Four of these hang a drone's battery tray between its legs, one at each strut; 240 a year, and one shape should serve all corners.

Take as datum the point where the strut's axis crosses the level of the tray's underside. The strut is a carbon tube 20 mm across. It leans 19° from upright, with its top toward the tray. The tray's 3.4 mm screw hole is 39.4 mm inboard of the datum, and the tray lies on top of your part there.

The legs are built first and the hull sets their final place, so the part must slide and turn freely on the strut until the end, and then be fixed from the side. A snagged hose can put 130 N up or down and 50 N in any level direction on the tray's screw. Don't mark the tube. It gets wet.

A bore 19° off square to the seat is awkward to mill but free in sintered PA12, and nylon is kind to the carbon tube.

A sleeve 26 mm across, with a 20.2 mm bore, slides on the strut. A 1.2 mm slit on the inboard side runs into the arm, and a pinch screw across it closes the sleeve at the end. The screw's hole is 4 mm all the way through, so the threaded insert can go in from either side and one shape fits all four corners.

The arm is 14 mm wide and deepens from 10 mm at its tip toward the strut, as the bending grows. Beside the pinch screw, 130 N at 25 mm gives about 6 MPa. A fore and aft pull adds about 8 MPa, because the slit leaves two thinner halves there. The nylon takes that easily; the grip on the smooth tube is what I would test.

A second insert, from above, takes the tray's screw.

CAD program (CadQuery, mm):

```python
"""Tray clamp. The tray lies on z = 0, where the strut passes the origin. Insert and screw go in from either side of the slit."""

from math import radians, tan
import cadquery as cq

INSERT_D, INSERT_L = 4, 6
LEAD_IN = 0.4
SLIT = 1.2
FOOT_D = 29
SKID_Y = 157.5
SKID_Z = FOOT_D / 2
SPLAY = 19
STRUT_D = 20
TRAY_Z = 221
TRAY_SCREW_Y = 47
CLAMP_D, CLAMP_L, CLAMP_W = 26, 24, 14
CLAMP_SCREW, CLAMP_SLIT_L = (-14, -8), 28
CLAMP_TOP = 4.5

CLAMP_Y = SKID_Y - (TRAY_Z - SKID_Z) * tan(radians(SPLAY))

reach = CLAMP_Y - TRAY_SCREW_Y
bore_r = (STRUT_D + 0.2) / 2

# Collar and bore are drawn upright, then leaned over with the strut.
collar = (
    cq.Workplane("XY", origin=(0, 0, CLAMP_TOP))
    .circle(CLAMP_D / 2)
    .extrude(-(CLAMP_L + 3))
    .rotate((0, 0, 0), (1, 0, 0), SPLAY)
)
bore = (
    cq.Workplane("XZ")
    .polyline([
        (0, CLAMP_TOP),
        (bore_r + LEAD_IN, CLAMP_TOP),
        (bore_r, CLAMP_TOP - LEAD_IN),
        (bore_r, CLAMP_TOP - 40),
        (0, CLAMP_TOP - 40),
    ])
    .close()
    .revolve(360, (0, 0, 0), (0, 1, 0))
    .rotate((0, 0, 0), (1, 0, 0), SPLAY)
)

slit = cq.Workplane("XY").box(SLIT, CLAMP_SLIT_L, 60).translate((0, -CLAMP_SLIT_L / 2, 0))
clamp_screw = (
    cq.Workplane("YZ", origin=(-CLAMP_W / 2, 0, 0))
    .center(*CLAMP_SCREW)
    .circle(INSERT_D / 2)
    .extrude(CLAMP_W)
)
insert_hole = (
    cq.Workplane("XY", origin=(0, -reach, 0))
    .circle(INSERT_D / 2)
    .extrude(-(INSERT_L + 1))
)

clamp = (
    cq.Workplane("YZ")
    .polyline([(-reach - 5, -10), (-reach + 5, -12), (4, -19), (0, 0), (-reach - 5, 0)])
    .close()
    .extrude(CLAMP_W / 2, both=True)
    .edges("|Z")
    .fillet(3)
    .union(collar)
    .cut(bore)
    .cut(slit)
    .cut(clamp_screw)
    .cut(insert_hole)
)

result = clamp
```
